Datum: the lower end of a forearm tube, on its axis.
- The part closes the tube, holds the motor that bends the hand, and carries two side plates in which the hand pivots 52 mm below the datum.
- Tube: outside 60 mm, bore 52 mm, four countersunk holes for M3 6 mm above its end, evenly spaced and at 45° to the hand's pivot axis.
- Gear motor: 32 mm diameter, lies inside the tube. Its face is 24 mm below the datum, with an 18 mm pilot 2 mm high and four M3 threads on a 26 mm circle. Its shaft points to the hand.
- Side plates: 34 wide, 5 thick, inner faces 50 mm apart, each with two M4 screws 24 mm apart, 12 mm below the datum.
- Torque: 2 N m, 4 N m at peak.
- 4 a year; it sits just inside the sleeve's open end.

Tube and motor share one axis, so the block is turned and bored from aluminium, and only two flats are milled.

A 51.92 mm spigot, 12 mm long, enters the tube and takes its four M3 screws. Below it the body keeps the tube's 60 mm and is 28 mm long. The 33 mm bore passes the motor and ends at a 4 mm floor, with an 18.03 mm hole for the pilot and four screw holes.

The flats lie 25 mm from the axis, so the 5 mm plates end level with the tube's outside. They start 3 mm below the tube's end, and that shoulder squares the plates. The M4 holes are drilled 10.6 mm deep. In the middle of a flat the wall is only 8.5 mm, but 12 mm to the side it is 13.7 mm, which leaves about 1 mm between the hole's edge and the bore.

The part in build123d (millimetres):

```python
"""Wrist block. z = 0 lies on the tube's end."""

import math
from build123d import *

LEFT, RIGHT = 1, -1
SIDES = {LEFT: "left", RIGHT: "right"}
PITCH = {2.5: 0.45, 3: 0.5, 4: 0.7, 5: 0.8, 8: 1.25, 10: 1.5, 12: 1.75}
CORE = {2.5: 2.05, 3: 2.5, 4: 3.3, 5: 4.2, 8: 6.8, 10: 8.5, 12: 10.2}
CLEAR = {2.5: 2.9, 3: 3.4, 4: 4.5, 5: 5.5, 8: 9, 10: 11, 12: 13.5}
LEAD_IN = 0.4
SLIP, MILLED_SLIP = 0.03, 0.08  # added to the hole for the motor's pilot; taken off the spigot that enters the tube
TUBE_D = 60
TUBE_BORE = 52
WRIST_SPIGOT, WRIST_BLOCK_L, WRIST_BLOCK_WALL, WRIST_SHOULDER, WRIST_INSIDE = 12, 28, 4, 3, 25
WRIST_SCREW_Z = 12
WRIST_SCREW_Y = (-12, 12)
GEARMOTOR_D = 32
GEARMOTOR_PILOT = 18
GEARMOTOR_CIRCLE = 26
BELOW = (Align.CENTER, Align.CENTER, Align.MAX)
FLIP = Rot(180, 0, 0)


def sin(angle):
    return math.sin(math.radians(angle))


def cos(angle):
    return math.cos(math.radians(angle))


def section(*corners):
    """Half section of a turned piece, from corners (diameter, z) or (diameter, z, chamfer)."""
    at, points = [Vector(c[0] / 2, 0, c[1]) for c in corners], []
    for k, corner in enumerate(corners):
        sides = (at[k - 1], at[(k + 1) % len(at)])
        points += [at[k] + (other - at[k]).normalized() * corner[2] for other in sides] if len(corner) > 2 else [at[k]]
    return Face(Wire.make_polygon(points))


def ring(d, count, z=0, start=0):
    return [Pos(d / 2 * cos(a), d / 2 * sin(a), z) for a in (start + 360 * k / count for k in range(count))]


def under(places):
    return [at * FLIP for at in places]


def facing(angle, x, y, z):
    """A place on an upright face that looks toward this angle."""
    return Pos(x, y, z) * Rot(0, 0, angle) * Rot(0, 90, 0)


def drill(places, d, depth):
    with Locations(*places):
        Cylinder(d / 2, depth, align=BELOW, mode=Mode.SUBTRACT)


def tap(places, m, depth, through=False):
    drill(places, m, depth)
    if not through:
        drill(places, CORE[m], depth + 3 * PITCH[m])


def set_screw_holes(z, d, angles=(0, 90)):
    return [facing(a, d / 2 * cos(a), d / 2 * sin(a), z) for a in angles]


def gearmotor_holes(z):
    return under(ring(GEARMOTOR_CIRCLE, 4, z, 45))


def spigot_screws(d, z):
    return set_screw_holes(z + WRIST_SPIGOT / 2, d, (45, 135, 225, 315))


floor, bore = WRIST_BLOCK_WALL - WRIST_BLOCK_L, GEARMOTOR_D + 1
with BuildPart() as block:
    revolve(section((bore, WRIST_SPIGOT, LEAD_IN), (TUBE_BORE - MILLED_SLIP, WRIST_SPIGOT, LEAD_IN), (TUBE_BORE - MILLED_SLIP, 0), (TUBE_D, 0, LEAD_IN), (TUBE_D, -WRIST_BLOCK_L, LEAD_IN),
                    (GEARMOTOR_PILOT + SLIP, -WRIST_BLOCK_L), (GEARMOTOR_PILOT + SLIP, floor, LEAD_IN), (bore, floor)), Axis.Z)
    with Locations(*[(x * (WRIST_INSIDE + 5), 0, -WRIST_SHOULDER) for x in SIDES]):
        Box(10, TUBE_D, WRIST_BLOCK_L, align=BELOW, mode=Mode.SUBTRACT)
    drill(gearmotor_holes(-WRIST_BLOCK_L), CLEAR[3], WRIST_BLOCK_WALL)
    tap(spigot_screws(TUBE_BORE, 0), 3, (TUBE_BORE - bore) / 2 + 1, through=True)
    tap([facing(90 - 90 * x, x * WRIST_INSIDE, y, -WRIST_SCREW_Z) for x in SIDES for y in WRIST_SCREW_Y], 4, 8.5)

result = block.part
```
